The robot's volume control should show only its shaft on the outside, with no nut. Design the bracket that holds it behind the chest, a 1.2 mm card wall with a 7 mm hole.

Distances are from the wall's inner face, on the hole's axis. The control has an M7 bush 7 mm long and a 6 mm shaft, which ends 15 mm from the mounting face. The shaft should stand 3 to 5 mm out of the chest. Nut and washer together are 2.5 mm thick and 11.6 mm across. A locating tab, 2.4 x 0.9 mm, sits 7.8 mm to one side of the axis. The body, 16.5 mm across, is behind the mounting face, with lugs pointing down.

A side wall stands 30.8 mm from the axis. Fingers turn the shaft and push it with up to 10 N. The wall takes glue. Quantity: 30 a year.

A folded hat of 1.2 mm card, the same sort of material as the wall, glues well and needs only a laser and four creases.

Its height sets how far the shaft shows. At 10 mm, the shaft stands 15 - 10 - 1.2 = 3.8 mm out, and the bush ends 3 mm behind the chest. The nut goes on inside the hat, where nobody sees it.

The top is 28 mm wide. Between the sides that leaves 25.6 mm, enough for the 11.6 mm washer and for starting the nut from the open side, before the hat is glued in. The bush passes a 7.3 mm hole. A 3 mm hole takes the locating tab, so turning the shaft can't turn the body.

Two feet reach 10 mm outward and are 28 mm long. They carry the glue, and end 24 mm from the axis, clear of the side wall. A push on the shaft forces the hat away from the chest, so the glue takes it; this should be tried at 10 N.

CAD program (OpenSCAD, mm):

```openscad
// Volume bridge.

$fn = 96;

BOARD = 1.2;
VOLUME_BRIDGE = [28, 10, 28, 10];  // wide, high, long, foot
POT_BUSH = 7;
POT_TAB = 7.8;
HALF = BOARD / 2;
eps = 0.01;

// Section of a board whose middle runs along the outline of the children and is rounded at each corner, as a crease or to that radius.
module creased(thick = BOARD, radius = 1.5 * BOARD) {
    module side(distance) {
        offset(r = distance - radius)
            offset(r = 2 * radius)
                offset(delta = -radius)
                    children();
    }

    difference() {
        side(thick / 2) children();
        side(-thick / 2) children();
    }
}

// A path that is symmetric about its second axis, from its half on the plus side.
function both_sides(half) = concat(
    [for (i = [len(half) - 1 : -1 : 0]) [-half[i][0], half[i][1]]],
    half
);

// A hat of board whose top is z = 0 and whose feet lie on z = -high.
module bridge(wide, high, long, foot) {
    end = wide / 2 + foot;
    spare = 10;  // outline beyond the feet, trimmed off

    rotate([90, 0, 0])
        linear_extrude(height = long, center = true)
            intersection() {
                creased()
                    polygon(both_sides([
                        [wide / 2 - HALF, -HALF],
                        [wide / 2 - HALF, HALF - high],
                        [end + spare, HALF - high],
                        [end + spare, -high - spare]
                    ]));
                translate([-end, -high - 1])
                    square([2 * end, high + 2]);
            }
}

module hole(radius, depth) {
    translate([0, 0, -depth - eps])
        cylinder(r = radius, h = depth + 2 * eps);
}

// Takes the volume control's nut behind the chest
difference() {
    bridge(VOLUME_BRIDGE[0], VOLUME_BRIDGE[1], VOLUME_BRIDGE[2], VOLUME_BRIDGE[3]);
    hole(POT_BUSH / 2 + 0.15, BOARD);
    translate([-POT_TAB, 0, 0])
        hole(1.5, BOARD);  // for the locating tab
}
```
